A single leg carries a 250 × 80 mm drive wheel and encloses its first gear stage in oil. Positions are from the axle and the tyre's mid-plane, x negative on the leg's side.

A plate lies 141 mm above the axle, with M8 screws at x −88, −36 and 26, 60 mm to each side, and dowels at x −12, 61 mm to each side. The wheel's carrier bears at x −44: 50 mm pilot, M8 screws at (±59, 30), (±59, 3) and (±57, −24), dowel at (36, −32), 8 mm oil way at (0, −39). A brake bears at x −97: 44 mm pilot, three M6 on 82 mm, the first 5° above level on the dowel's side. A 35 × 10 mm bearing starts at x −91 on the axle, and a 40 × 12 mm one at x −90, 65 mm higher. The latter's gear is 112.4 mm across and 21.5 mm long.

The floor pushes up with 14.7 kN and sideways with 2.9 kN; 400 a year.

The leg stands beside its load, so it bends: 14.7 kN × 64 mm gives 0.94 kN m at its middle, and the side load adds about 0.7 near the top. Ductile iron takes that in one sand casting, and a single core makes the oil chamber.

The leg is 140 mm wide and 40 thick. Its chamber is 24 mm wide and open at the top, so the 21.5 mm long gear drops in. About 11 mm of iron remains at the leg's two edges, 10 on its outer face and 6 toward the wheel. The carrier's pilot is bored 9 mm deep, 3 mm past the chamber's wall. At 5 mm it would leave a 1 mm lip there, which a core that shifts can eat up; at 9, even with a core that shifts the other way, no thin lip is left to break off into the gears. The roots under pad and cheeks, where bending peaks, have 8 mm radii.

The pad reaches over the tyre with an arched underside. About 12 mm of iron is left there, with some 4 mm of air to the tread. The plate's screws sit 60 mm out, where the pad is over 21 mm deep and holds a full thread.

Carrier face and brake boss carry 2.5 mm of stock for milling. The pad carries 4.5 at the parting, which the draft brings down to 2.8 at its end over the tyre.

The part in CadQuery (millimetres):

```python
"""Gear case. Its z is the brief's x, along the axle from the tyre's mid-plane; y points up from the axle, and x to the left as one looks along z."""

import math
import cadquery as cq


class Holes:
    def __init__(self, name, kind, size, places, depth, through=False, pitch=None):
        self.name, self.kind, self.size, self.places = name, kind, size, places
        self.depth, self.through, self.pitch = depth, through, pitch


class Bearing:
    def __init__(self, bore, outside, width):
        self.bore, self.outside, self.width = bore, outside, width


class ORing:
    def __init__(self, bore, cord):
        self.bore, self.cord = bore, cord


PITCH = {3: 0.5, 4: 0.7, 5: 0.8, 6: 1, 8: 1.25, 10: 1.5}
DRILL_POINT = 140
END_FLOAT = 0.3  # behind a bearing or spigot that must not bottom
DRAFT = 1


def polar(radius, angle):
    return radius * math.cos(math.radians(angle)), radius * math.sin(math.radians(angle))


def circle_of(radius, count, first=0):
    return [polar(radius, first + 360 * k / count) for k in range(count)]


def mirrored(*points):
    return [(side * x, y) for x, y in points for side in (1, -1)]


def from_above(points, z):
    return [cq.Location((x, y, z)) for x, y in points]


def from_below(points, z):
    return [cq.Location((x, y, z), (180, 0, 0)) for x, y in points]


CENTRE = [(0, 0)]
WHEEL_D = 250
AXLE_Z = WHEEL_D / 2
PLATE_Z = 266
BALL_6003 = Bearing(17, 35, 10)
BALL_6203 = Bearing(17, 40, 12)
PORT_RING = ORing(55, 2)
SQUEEZE, GROOVE_W = 0.2, 3  # of O-rings and flat gaskets; a face groove for a 2 mm cord is filled to 65 %
CIRCLIP_GROOVE_D = 42.5
CIRCLIP_GROOVE_W = 1.85


def gland(ring):
    return (1 - SQUEEZE) * ring.cord


def ring_groove(ring, places):
    return Holes("O-ring groove", "groove", ring.bore + ring.cord + GROOVE_W, places, gland(ring))


COUNTER_Y = 65
COUNTER_AT = [(0, COUNTER_Y)]
CASE_HALF, CASE_TOP, CASE_IN, CASE_OUT, CASE_PARTING, CASE_BOSS = 70, PLATE_Z - AXLE_Z, -44, -84, -62, -97
CASE_WAIST, CASE_BOTTOM_R, CASE_FOOT, FOOT_R, CASE_FILLET = 25, 53, -28, 8, 3
PAD_END, PAD_UNDER, PAD_ARCH_R = 36, 118, WHEEL_D / 2 + 3
CHEEK_END, CHEEK_IN, CHEEK_UNDER, CHEEK_ROOF = -100, 52, 110, 132
LEG_FILLET = 8  # the roots under the cheeks and the pad, where the leg bends most
BOSS_R, BOSS_Y, BOSS_FOOT_R, BRAKE_D = 36, 79, 42, 100
CHAMBER_R, CHAMBER_W, SUMP_R, SUMP_FLOOR, SUMP_FLOOR_R, STOCK = 59, 24, 22, -44, 10, 2.5
CHAMBER_OUT = CASE_PARTING - CHAMBER_W / 2
LID_SIZE, LID_R, LID_T, GASKET_T = (128, 34), 6.5, 3, 2
LID_DEPTH = LID_T + (1 - SQUEEZE) * GASKET_T
COVER_Y = 82
COVER_SCREWS = circle_of(26.5, 3, 90)
WINDOW_D = 24
SIGHT_D = 14
SIGHT_Y = 96
PAD_SCREWS, PAD_DOWELS = mirrored((60, -88), (60, -36), (60, 26)), mirrored((61, -12))
CARRIER_SCREWS, CARRIER_DOWEL, CARRIER_PILOT = mirrored((59, 30), (59, 3), (57, -24)), [(36, -32)], 50
INPUT_BEARING_X, COUNTER_BEARING_X, LOCATING_PLAY = -91, -90, 0.1
CIRCLIP_X = COUNTER_BEARING_X + BALL_6203.width
OIL_WAY, OIL_WAY_D, FILLER_Y, FILLER_X, FILLER_FACE, FILLER_BORE = [(0, -39)], 8, 17, -66, 61, 10
BRAKE_TURN, BRAKE_PILOT, BRAKE_PILOT_H = 5, 44, 3
BRAKE_FLANGE_SCREWS = circle_of(41, 3, BRAKE_TURN)


def on_pad(points):
    return [cq.Location((y, CASE_TOP, x), (-90, 0, 0)) for y, x in points]


def on_side(x, y, z):
    return [cq.Location((x, y, z), (0, 90, 0))]


CARRIER_GROOVES, BRAKE_GROOVE = ring_groove(PORT_RING, from_above(CENTRE + COUNTER_AT, CASE_IN)), ring_groove(PORT_RING, from_below(CENTRE, CASE_BOSS))
CASE_INNER_HOLES = [
    Holes("carrier pilot", "seat", CARRIER_PILOT, from_above(CENTRE, CASE_IN), 9),  # 3 past the chamber's wall, so that no thin lip is left
    Holes("shaft way", "pocket", BALL_6003.outside + 2, from_above(CENTRE, CASE_IN), CASE_IN - CHAMBER_OUT),
    Holes("countershaft way", "pocket", BALL_6203.outside + 2, from_above(COUNTER_AT, CASE_IN), CASE_IN - CHAMBER_OUT),
    Holes("6003 seat", "seat", BALL_6003.outside, from_above(CENTRE, CHAMBER_OUT), CHAMBER_OUT - INPUT_BEARING_X + END_FLOAT),
    Holes("6203 seat", "seat", BALL_6203.outside, from_above(COUNTER_AT, CHAMBER_OUT), CHAMBER_OUT - COUNTER_BEARING_X + LOCATING_PLAY),
    Holes("inner ring's relief", "pocket", 31, from_above(COUNTER_AT, COUNTER_BEARING_X - LOCATING_PLAY), 1),
    Holes("oil way", "drilled", OIL_WAY_D, from_above(OIL_WAY, CASE_IN), CASE_IN - CASE_PARTING, True),
    Holes("carrier threads", "tapped", 8, from_above(CARRIER_SCREWS, CASE_IN), 12.5),
    Holes("dowel hole", "reamed", 8, from_above(CARRIER_DOWEL, CASE_IN), 10), CARRIER_GROOVES]
CASE_OUTER_HOLES = [
    Holes("brake pilot", "seat", BRAKE_PILOT, from_below(CENTRE, CASE_BOSS), BRAKE_PILOT_H + END_FLOAT),
    Holes("shaft hole", "pocket", 28, from_below(CENTRE, CASE_BOSS), INPUT_BEARING_X - CASE_BOSS + 1),
    Holes("washer window", "pocket", WINDOW_D, from_below(COUNTER_AT, CASE_BOSS), COUNTER_BEARING_X - CASE_BOSS + 1),
    Holes("sight hole", "drilled", SIGHT_D, from_below([(0, SIGHT_Y)], CASE_BOSS), CHAMBER_OUT - CASE_BOSS, True),
    Holes("brake threads", "tapped", 6, from_below(BRAKE_FLANGE_SCREWS, CASE_BOSS), 11), BRAKE_GROOVE,
    Holes("cover threads", "tapped", 4, from_below([(x, y + COVER_Y) for x, y in COVER_SCREWS], CASE_BOSS), 7.5)]
CASE_TOP_HOLES = [Holes("plate threads", "tapped", 8, on_pad(PAD_SCREWS), 16.5), Holes("dowel holes", "reamed", 8, on_pad(PAD_DOWELS), 10)]
BREATHER_HOLE = Holes("breather thread", "tapped", 8, on_side(CASE_HALF, 118, CASE_PARTING), CASE_HALF - CHAMBER_R, True)
FILLER_SEAT = Holes("filler's spot face", "pocket", 18, on_side(CASE_HALF, FILLER_Y, FILLER_X), CASE_HALF - FILLER_FACE)
FILLER_THREAD = Holes("filler thread", "tapped", 12, on_side(FILLER_FACE, FILLER_Y, FILLER_X), 13, False, 1.5)
FILLER_HOLE = Holes("filler hole", "drilled", FILLER_BORE, FILLER_THREAD.places, FILLER_FACE - SUMP_R, True)


def core_size(holes):
    """Diameter and depth of the drill that goes before a tap or a reamer."""
    if holes.kind == "tapped":
        pitch = holes.pitch or PITCH[holes.size]
        return round(holes.size - pitch + 0.001, 1), holes.depth + 2 * pitch
    return holes.size - 0.2, holes.depth + 1


def bores(holes):
    """The solids that a set of holes takes out of a piece."""
    r, bottom = holes.size / 2, -holes.depth - 0.5 * holes.through
    inner = r - GROOVE_W if holes.kind == "groove" else 0
    mouth = [(r, 0.5)]
    if holes.kind in ("seat", "reamed"):
        mouth = [(r + 0.3, 0.5), (r + 0.3, 0), (r, -0.3)]
    floor = [(r, bottom), (inner, bottom)]
    if holes.kind in ("tapped", "reamed") and not holes.through:
        core, deep = core_size(holes)
        floor = [(r, bottom), (core / 2, bottom), (core / 2, -deep), (0, -deep - core / 2 / math.tan(math.radians(DRILL_POINT / 2)))]
    tool = cq.Workplane("XZ").polyline([(inner, 0.5), *mouth, *floor]).close().revolve(360, (0, 0, 0), (0, 1, 0)).val()
    return cq.Workplane().newObject([tool.moved(place) for place in holes.places])


def tangent_point(point, radius):
    """Where a line from a point on the right touches the underside of a circle about the origin."""
    return polar(radius, math.degrees(math.atan2(point[1], point[0]) - math.acos(radius / math.hypot(*point))))


def flipped(point):
    return -point[0], point[1]


def level(z):
    return cq.Workplane("XY", origin=(0, 0, z))


def case_outline(foot):
    """The leg's outline at the parting, with stock on top. Toward the wheel it widens to a foot for the carrier's screws."""
    top, corner = (CASE_HALF, CASE_TOP + STOCK + 2), (CASE_HALF, CASE_FOOT - FOOT_R if foot else CASE_WAIST)
    touch = tangent_point(corner, CASE_BOTTOM_R)
    # the corner's round, from the sloping side to the upright one
    slope = math.degrees(math.atan2(corner[1] - touch[1], corner[0] - touch[0]))
    trim = (FOOT_R if foot else 40) * math.tan(math.radians((90 - slope) / 2))
    dx, dy = polar(trim, slope)
    below, above = (corner[0] - dx, corner[1] - dy), (corner[0], corner[1] + trim)
    return (
        level(CASE_PARTING)
        .moveTo(*touch)
        .lineTo(*below)
        .tangentArcPoint(above, relative=False)
        .lineTo(*top)
        .lineTo(*flipped(top))
        .lineTo(*flipped(above))
        .tangentArcPoint(flipped(below), relative=False)
        .lineTo(*flipped(touch))
        .threePointArc((0, -CASE_BOTTOM_R), touch)
        .close()
    )


def chamber():
    """The cored slot that takes the counter gear from above, with a sump under the input pinion."""
    floor_y = SUMP_FLOOR + SUMP_FLOOR_R
    lean = math.degrees(math.asin((SUMP_R - SUMP_FLOOR_R) / floor_y))
    upper = polar(SUMP_R, lean)
    x, y = polar(SUMP_FLOOR_R, lean)
    lower = (x, floor_y + y)
    # the round between the sump and the gear's circle, about (blend_x, blend_y)
    blend = 10
    to_sump, to_counter = SUMP_R + blend, CHAMBER_R + blend
    blend_y = (to_sump**2 - to_counter**2 + COUNTER_Y**2) / (2 * COUNTER_Y)
    blend_x = math.sqrt(to_sump**2 - blend_y**2)
    on_sump = (blend_x * SUMP_R / to_sump, blend_y * SUMP_R / to_sump)
    on_counter = (blend_x * CHAMBER_R / to_counter, COUNTER_Y + (blend_y - COUNTER_Y) * CHAMBER_R / to_counter)
    return (
        level(CHAMBER_OUT)
        .moveTo(*lower)
        .lineTo(*upper)
        .tangentArcPoint(on_sump, relative=False)
        .tangentArcPoint(on_counter, relative=False)
        .tangentArcPoint((CHAMBER_R, COUNTER_Y), relative=False)
        .lineTo(CHAMBER_R, COUNTER_Y + CASE_TOP)
        .lineTo(-CHAMBER_R, COUNTER_Y + CASE_TOP)
        .lineTo(-CHAMBER_R, COUNTER_Y)
        .tangentArcPoint(flipped(on_counter), relative=False)
        .tangentArcPoint(flipped(on_sump), relative=False)
        .tangentArcPoint(flipped(upper), relative=False)
        .lineTo(*flipped(lower))
        .threePointArc((0, SUMP_FLOOR), lower)
        .close()
        .extrude(CHAMBER_W)
        .faces("|Z")
        .edges("not >Y")
        .fillet(CASE_FILLET)
    )


def boss():
    """The raised boss that takes the brake and the inspection cover."""
    r, foot = BRAKE_D / 2 - 1.5, BOSS_FOOT_R + 2
    lean = math.atan2(foot - BOSS_R, BOSS_Y)
    joint = polar(r, math.degrees(lean + math.acos(foot * math.cos(lean) / r)))  # where the side leaves the brake's circle
    return (
        level(CASE_BOSS - STOCK)
        .moveTo(*joint)
        .lineTo(BOSS_R, BOSS_Y)
        .threePointArc((0, BOSS_Y + BOSS_R), (-BOSS_R, BOSS_Y))
        .lineTo(*flipped(joint))
        .threePointArc((0, -r), joint)
        .close()
        .extrude(CASE_OUT - CASE_BOSS + STOCK + 1, taper=-2)
    )


def cheek_recess():
    """The recess over the boss, which leaves a cheek on each side."""
    growth = (CASE_PARTING - CASE_OUT) * math.tan(math.radians(DRAFT))  # by the draft, from the parting
    return (
        cq.Workplane("XY", origin=(0, CHEEK_ROOF / 2, CASE_OUT))
        .sketch()
        .rect(2 * (CHEEK_IN + growth), CHEEK_ROOF + 2 * growth)
        .vertices()
        .fillet(CASE_FILLET + growth)
        .finalize()
        .extrude(CHEEK_END - CASE_OUT, taper=-DRAFT)
        .faces(">Z")
        .edges()
        .fillet(CASE_FILLET)
    )


def edges_at(body, z, reach, low, high):
    """The edges that lie level at z, with their middles within reach of x = 0 and between two heights."""
    def chosen(e):
        middle = e.positionAt(0.5)
        flat = all(abs(e.positionAt(t).z - z) < 0.01 for t in (0, 0.5, 1))
        return flat and abs(middle.x) < reach and low < middle.y < high

    return body.edges().filter(chosen)


def case_casting():
    """The outside of the gear case as it is cast, with stock on the pad and the boss."""
    top = CASE_TOP + STOCK + 2
    cheeks = (
        cq.Workplane("XY", origin=(0, (top + CHEEK_UNDER) / 2, CASE_PARTING))
        .rect(2 * CASE_HALF, top - CHEEK_UNDER)
        .extrude(CHEEK_END - CASE_PARTING, taper=DRAFT)
    )
    casting = case_outline(False).extrude(CASE_OUT - CASE_PARTING, taper=DRAFT).union(cheeks)
    casting = edges_at(casting, CASE_OUT, CASE_HALF, CHEEK_UNDER, top).fillet(LEG_FILLET)
    casting = edges_at(casting, CASE_OUT, CASE_HALF, -CASE_HALF, CHEEK_UNDER - LEG_FILLET).fillet(CASE_FILLET)
    casting = casting.cut(cheek_recess())
    casting = casting.union(case_outline(True).extrude(CASE_IN - CASE_PARTING, taper=DRAFT))

    arch_x = math.sqrt(PAD_ARCH_R**2 - PAD_UNDER**2)
    pad = (
        level(CASE_PARTING)
        .moveTo(arch_x, PAD_UNDER)
        .lineTo(CASE_HALF, PAD_UNDER)
        .lineTo(CASE_HALF, top)
        .lineTo(-CASE_HALF, top)
        .lineTo(-CASE_HALF, PAD_UNDER)
        .lineTo(-arch_x, PAD_UNDER)
        .threePointArc((0, PAD_ARCH_R), (arch_x, PAD_UNDER))
        .close()
        .extrude(PAD_END - CASE_PARTING, taper=DRAFT)
    )
    casting = casting.union(pad).union(boss())
    boss_top = BOSS_Y + BOSS_R + 1
    casting = edges_at(casting, CASE_OUT, BOSS_FOOT_R + 1, CASE_WAIST, boss_top).fillet(CASE_FILLET)
    return edges_at(casting, CASE_IN, CASE_HALF, PAD_UNDER, top).fillet(LEG_FILLET)


pad_stock = cq.Workplane("XZ", origin=(0, CASE_TOP, 0)).rect(4 * CASE_HALF, 4 * CASE_HALF).extrude(-2 * STOCK)
boss_stock = level(CASE_BOSS).circle(BOSS_Y + BOSS_R + 1).extrude(-2 * STOCK)
lid_seat = (
    cq.Workplane("XY", origin=(0, CASE_TOP - LID_DEPTH / 2, CASE_PARTING))
    .box(LID_SIZE[0], LID_DEPTH, LID_SIZE[1])
    .edges("|Y")
    .fillet(LID_R)
)
circlip_groove = level(CIRCLIP_X).center(0, COUNTER_Y).circle(CIRCLIP_GROOVE_D / 2).extrude(CIRCLIP_GROOVE_W)

case = case_casting().cut(chamber()).cut(pad_stock).cut(boss_stock).cut(lid_seat)
for holes in (*CASE_INNER_HOLES, *CASE_OUTER_HOLES, *CASE_TOP_HOLES, BREATHER_HOLE, FILLER_SEAT, FILLER_THREAD, FILLER_HOLE):
    case = case.cut(bores(holes))
case = case.cut(circlip_groove)

result = case
```
